The lift ram of a pallet truck stands inside the body, while the fork frame hangs behind it. A pair of these parts reaches from the frame's back plate to the ram's top pin.

Distances are from the back plate's face toward the body; heights are above the floor, forks down.

- Pin: 25 mm, at 94 mm and 632 high; its securing plate has an M6 screw 22 mm below the axis. The ram's eye, 64 mm wide, lies between the pair.
- Back plate: 24 to 468 high.
- Fixed on the body: a deck edge at 62 mm, 286 to 306 high; the ram's foot lugs, in the same plane, at 66 to 122 mm up to 370 high; a sheet wall at 36 to 38 mm from 597 up; a cross bar at 132 mm, 780 to 820 high.
- The frame rises 120 mm and moves 7 mm away from the body halfway.
- The ram pushes up with 27.5 kN on the pair.
- 600 a year.

The obstacles draw the shape. Low down the part may reach only 54 mm from the plate, which clears the deck by 8 mm. Above the foot lugs it leans over to the pin. Its upper part then keeps at least 50 mm from the plate, so it rises inside the sheet wall with 12 mm to spare, and about 5 mm halfway up. The neck crosses the wall's plane below its edge.

A profile like this is best cut by laser from plate: 12 mm S355.

- **Neck:** each part takes 13.75 kN. The weakest cut, from the inner corner by the plate's top to the sloping edge, is about 55 mm wide and 43 mm from the ram's line. Bending gives 97 MPa and tension 17, together about 115.
- **Weld:** 304 mm along the back plate, which keeps its stress low.
- **Pin:** 13,750/(25 x 12) = 46 MPa.

The bores are reamed through the pair after welding.

The part in build123d (millimetres):

```python
"""Gooseneck. X points from the body toward the load, with the back plate's face at X = 32; Y is the height above the floor."""

from build123d import *

HEEL_Y = 50
PIN_D = 25
LUG_T = 12
KEEPER_R = 22
KEEPER_THREAD = 6
RAM_Y = -62
RAM_TOP_Z = 632
BACK_T = 18
LEAD_IN = 0.5


def outline(corners):
    """A face through corners (x, y) or (x, y, radius)."""
    with BuildSketch(mode=Mode.PRIVATE) as sketch:
        with BuildLine():
            Polyline(*[c[:2] for c in corners], close=True)
        make_face()
        for c in corners:
            if len(c) > 2 and c[2]:
                fillet(sketch.vertices().sort_by_distance((c[0], c[1], 0))[0], c[2])
    face = sketch.sketch.face()
    return face if face.normal_at().Z > 0 else -face


def bore(d, length):
    """The room of a reamed hole from z = 0 up, with a lead-in at both ends."""
    r = d / 2
    return turned([(0, 0), (r + LEAD_IN, 0), (r, LEAD_IN), (r, length - LEAD_IN), (r + LEAD_IN, length), (0, length)])


def plate(corners, thickness, holes=(), windows=(), bores=()):
    """A flat piece on z = 0, with round holes (x, y, diameter), windows and reamed bores."""
    with BuildPart() as part:
        with BuildSketch():
            add(outline(corners))
            for opening in windows:
                add(outline(opening), mode=Mode.SUBTRACT)
            for x, y, d in holes:
                with Locations((x, y)):
                    Circle(d / 2, mode=Mode.SUBTRACT)
        extrude(amount=thickness)
        for x, y, d in bores:
            add(Pos(x, y) * bore(d, thickness), mode=Mode.SUBTRACT)
    return part.part


def turned(corners):
    """A round piece from its half section (radius, z)."""
    with BuildPart() as part:
        with BuildSketch(Plane.XZ):
            add(outline(corners))
        revolve(axis=Axis.Z)
    return part.part


back, front, rear, top = HEEL_Y - BACK_T, RAM_Y - 28, -18, RAM_TOP_Z + 34
corners = [(back, 140), (back, 444), (4, 444, 10), (rear, 470, 20), (rear, top, 30), (front, top, 28), (front, 480, 40), (-22, 385, 40), (-22, 260, 40), (10, 140, 6)]

result = plate(corners, LUG_T, [(RAM_Y, RAM_TOP_Z - KEEPER_R, KEEPER_THREAD)], bores=[(RAM_Y, RAM_TOP_Z, PIN_D)])
```
